This is the fixed core of a small outrunner motor. It holds the stator and both bearings, and bolts to a quadcopter's arm. 8,000 a year.

Datum: motor axis, arm's top face at z = 0.

- M2 screws come up through the arm on a 12 mm circle and reach z = 2.
- Bearings 2 x 5 x 2.5 mm: the lower from z = 0.1 to 2.6, the upper from 8.2 to 10.7. Their inner rings are 3.2 mm across outside.
- Stator: bore 6.04 mm, from z = 3.5 to 9.5. Its windings hang down to z = 2.4, outside a radius of 3.8 mm.
- Three leads leave sideways at z = 1.2, midway between two screws.
- The rotor's rim turns above z = 3, at 8 to 8.8 mm radius.
- 2.8 N of lift pulls the lower bearing upward. The stator's torque is 0.027 N m.
- The gap between stator and magnets is only 0.15 mm.

The 0.15 mm air gap rules: stator and bearings must share one axis. The 6 mm tube and both bearing seats are therefore turned from 6061-T6 bar in one chucking, the lower seat by back-boring through the narrower bore between them.

The seats are 4.99 mm, a light press. Between them the bore narrows to 4.2 mm. That gives each outer ring a shoulder and clears the inner rings. Lift pushes the lower bearing against its shoulder, so it does not rely on the press. The tube wall at the upper seat is 0.5 mm.

A 7 mm collar stops the stator at z = 3.5. Bonded over 6 mm of tube, the stator loads the adhesive with 2 × 27/(π × 6² × 6) = 0.08 MPa.

The foot is then milled to a cross, 2 mm thick, with arms 4 mm wide. The leads leave between the arms, and the rotor's rim clears the foot by 1 mm. The M2 threads take the full 2 mm, which is five turns.

The model, in build123d:

```python
"""Motor base."""

import math
from build123d import *

M2 = (2, 0.4)
MOTOR_PCD = 12
STATOR_Z = 3.5
BASE_T, BASE_ARM_W, BASE_CORE_R = 2, 4, 4.2
TUBE_D, TUBE_TOP, TUBE_BORE, SHOULDER_D = 6, 10.7, 4.2, 7
BEARING_W = 2.5
BEARING_SINK = 0.1
BEARING_SEAT_D = 4.99  # a light press
LOW = (Align.CENTER, Align.CENTER, Align.MIN)
HIGH = (Align.CENTER, Align.CENTER, Align.MAX)


def base_outline():
    with BuildSketch(mode=Mode.PRIVATE) as outline:
        Circle(BASE_CORE_R)
        for turn in (45, -45):
            SlotCenterToCenter(MOTOR_PCD, BASE_ARM_W, rotation=turn)
        fillet(outline.vertices().filter_by(lambda v: math.hypot(v.X, v.Y) < BASE_CORE_R + 0.01 and abs(v.Y) > 0.01), 1.6)
    return outline.sketch


with BuildPart() as base:
    extrude(base_outline(), amount=BASE_T)
    Cylinder(SHOULDER_D / 2, STATOR_Z, align=LOW)
    Cylinder(TUBE_D / 2, TUBE_TOP, align=LOW)
    Hole(TUBE_BORE / 2)
    Cylinder(BEARING_SEAT_D / 2, BEARING_SINK + BEARING_W, align=LOW, mode=Mode.SUBTRACT)
    with Locations((0, 0, TUBE_TOP)):
        Cylinder(BEARING_SEAT_D / 2, BEARING_W, align=HIGH, mode=Mode.SUBTRACT)
    ends = base.edges().filter_by(GeomType.CIRCLE).filter_by(lambda e: e.is_closed).group_by(Axis.Z)
    chamfer(ends[0] + ends[-1], 0.1)
    with PolarLocations(MOTOR_PCD / 2, 4, 45):
        Hole(M2[0] / 2)

result = base.part
```
